Please draw the nut that locks a sliding dip tube in a bioreactor's lid. It pushes a slit plastic ferrule down into a cone, and the ferrule grips the tube.

Heights are from the lid's top face. The fitting's M10 x 1 thread ends at 12. The ferrule is 8.6 mm across and its top lies at 17 when tight. The 6 mm tube passes straight through. Another nut on the same thread occupies 0 to 4, and yours must never land on it. A hose on the tube begins at 23.

Staff tighten it to about 0.5 N m and slacken it by one turn to move the tube. It is washed, and steamed at 121 °C. 600 a year.

Two heights fix the inside. The floor must press on the ferrule at 17 mm, and the mouth must stay off the lower nut at 4 mm. I start the nut at 6 mm, which makes the cavity 11 mm deep and leaves two turns in hand as the ferrule beds in. Six turns of thread are engaged.

The thread is 9 mm deep. The last 2 mm stay at the 9 mm core size, where the tap runs out, and the 8.6 mm ferrule still fits there. Above it a 2 mm floor has a 6.2 mm hole for the tube. Half a newton metre presses with about 0.5 / (0.2 x 0.010) = 250 N, little for that floor.

The top ends at 19 mm, 4 mm short of the hose. Slackening by one turn lifts it to 20 mm, so the tube can then be lowered 3 mm. The hexagon is 13 mm, chamfered at both ends. It is turned from 316L hexagon bar and electropolished.

The part in OpenSCAD (millimetres):

```openscad
// Cap nut. Its mouth is at z = 0 here, which is 6 mm above the lid's top face.

$fn = 96;

RELIEF = 2;
STEM_THREAD = [10, 1];
STEM_CORE = 9;
NUT_AF = 13;
HEX_CHAMFER = [6.3, 7.7, 0.8];
CAP_NUT_Z = 6;
CAP_NUT_H = 13;
GLAND_BORE = 6.2;
FERRULE_Z = 10.5;
FERRULE_H = 6.5;
CAP_NUT_DEPTH = FERRULE_Z + FERRULE_H - CAP_NUT_Z;
CAP_NUT_TAPPED = CAP_NUT_DEPTH - RELIEF;
eps = 0.01;


module make_hexagon(height) {
    inner = HEX_CHAMFER[0];
    outer = HEX_CHAMFER[1];
    deep = HEX_CHAMFER[2];
    intersection() {
        cylinder(h = height, r = NUT_AF / 2 / cos(30), $fn = 6);
        rotate_extrude()
            polygon([[0, 0], [inner, 0], [outer, deep], [outer, height - deep], [inner, height], [0, height]]);
    }
}


// A hole from the bottom face up to depth
module hole(diameter, depth) {
    translate([0, 0, -eps])
        cylinder(h = depth + eps, d = diameter);
}


difference() {
    make_hexagon(CAP_NUT_H);
    hole(GLAND_BORE, CAP_NUT_H + eps);
    hole(STEM_CORE, CAP_NUT_DEPTH);
    hole(STEM_THREAD[0], CAP_NUT_TAPPED);
}
```
